- Screwed to a robot's wrist joint, this part plugs into the forearm and makes the wrist removable.
- Datum: the wrist joint's face, z toward the forearm.
- Joint face: recess 62 mm across, 3 mm deep; twelve M3 threads on a 74 mm circle from 15° in 30° steps; 3 mm dowel at 0°.
- Forearm: a tube bored 86.5 mm surrounds it from z 0.15 and must be sealed to IP54.
- Inside the tube a clamp with a 62 mm bore grips from z 10 to 30 and has a stop at z 33. Two M4 screws at 4.5 kN each draw it shut. It has a hole for a 3 mm dowel on the 74 mm circle at 180°.
- A wiring loom and its plug pass through the middle.
- Peak bending 80 Nm, peak twist 70 Nm.
- 1,000 a year.

Two jobs, two diameters: a flange for the screws and a stub for the clamp. Both are round, so the part is turned from 6061 hollow bar, then drilled.

The flange is 6 mm thick and 86.3 mm across. Its rim has a groove for a 2 mm O-ring; the room left in the tube is 1.55 mm, so the cord is squeezed by about a fifth. It doesn't close the joint face, where water could creep to the screw and dowel holes and on into the tube: that face gets a film of sealant before the ring is screwed down. The M3 heads sit between stub and rim, and all twelve can be driven before the forearm goes on. At 80 Nm the worst screw pulls 2 × 80 / (12 × 0.037) = 360 N.

The stub is 61.9 mm across, an easy slide in the clamp, and ends at its stop. A 56 mm bore leaves a 3 mm wall and passes the plug. Bending gives about 10 MPa there. The clamp's squeeze gives far more, up to 2 × 4,500 / (20 × 2.95) = 153 MPa round the wall; 6061-T6 yields at about 240 MPa, so it holds. A 2.5 mm spigot centres the ring in the joint, and a tight 3 mm hole at 180° holds the dowel that sets the clamp's angle.

The model, in FreeCAD:

```python
"""Forearm ring."""

import math
import FreeCAD as App
import Part
from FreeCAD import Vector

EDGE = 0.4  # lead-in on pilots and seats, and break of outer edges
PILOT_PLAY = 0.1
SPIGOT = 2.5  # length of a pilot; its recess is 0.5 deeper
BOLTS = [15 + 30 * k for k in range(12)]  # angles of every flange's screws; its dowel is at 0
CLEAR = {2: 2.4, 2.5: 2.9, 3: 3.4, 4: 4.5, 5: 5.5, 8: 9}
DOWEL = 3

WRIST_BRANCH = (62, 74, 3)  # the branch's face: pilot, bolt circle, screw
FORE_D = 90
FORE_SEAT = 86.5
FORE_FLANGE = 6
FORE_STUB = 62
FORE_STUB_BORE = 56
FORE_GROOVE = (2.7, 1.45)
CLAMP_FROM = 10
CLAMP_LENGTH = 20
CLAMP_SLIT = 2
CLAMP_FLOOR = CLAMP_FROM + CLAMP_LENGTH + CLAMP_SLIT + 1
CLAMP_DOWEL = 180
BOND_LINE = 0.1  # a side: the flange's play in the forearm tube, where nothing is glued


def polar(r, angle, z=0):
    return Vector(r * math.cos(math.radians(angle)), r * math.sin(math.radians(angle)), z)


def broken(corners):
    """A closed outline of (r, z); a third number chamfers that corner."""
    points = []
    for before, (r, z, *size), after in zip(corners[-1:] + corners, corners, corners[1:] + corners[:1]):
        for other in (before, after) if size else ():
            share = size[0] / math.dist((r, z), other[:2])
            points.append((r + (other[0] - r) * share, z + (other[1] - z) * share))
        points += [] if size else [(r, z)]
    return points


def turned(corners):
    points = [Vector(r, 0, z) for r, z in broken(corners)]
    face = Part.Face(Part.makePolygon(points + points[:1]))
    return face.revolve(Vector(0, 0, 0), Vector(0, 0, 1), 360)


def bore(angles, d):
    """Through holes in the flange."""
    return [Part.makeCylinder(d / 2, FORE_FLANGE, polar(WRIST_BRANCH[1] / 2, a)) for a in angles]


LAP_D = FORE_SEAT - 2 * BOND_LINE


def ring_outline():
    """Pilot in the housing, flange, stub"""
    pilot, rim, stub, hole = (WRIST_BRANCH[0] - PILOT_PLAY) / 2, LAP_D / 2, (FORE_STUB - PILOT_PLAY) / 2, FORE_STUB_BORE / 2
    return [(hole, -SPIGOT, EDGE), (pilot, -SPIGOT, EDGE), (pilot, 0), (rim, 0, EDGE), (rim, FORE_FLANGE, EDGE), (stub, FORE_FLANGE, 1.5), (stub, CLAMP_FLOOR, 1), (hole, CLAMP_FLOOR, EDGE)]


def ring_groove():
    """Diameter, from and to."""
    return LAP_D - 2 * FORE_GROOVE[1], (FORE_FLANGE - FORE_GROOVE[0]) / 2, (FORE_FLANGE + FORE_GROOVE[0]) / 2


def make_forearm_ring():
    """Screwed to the first wrist housing in the open. Its stub then goes into the forearm's clamp."""
    groove, low, high = ring_groove()
    ring = turned(ring_outline())
    ring = ring.cut(turned([(groove / 2, low), (FORE_D / 2, low), (FORE_D / 2, high), (groove / 2, high)]))
    holes = bore(BOLTS, CLEAR[3])
    holes += bore([0], DOWEL + 0.05)
    holes += bore([CLAMP_DOWEL], DOWEL)
    return ring.cut(holes)


result = make_forearm_ring()
Part.show(result)
```
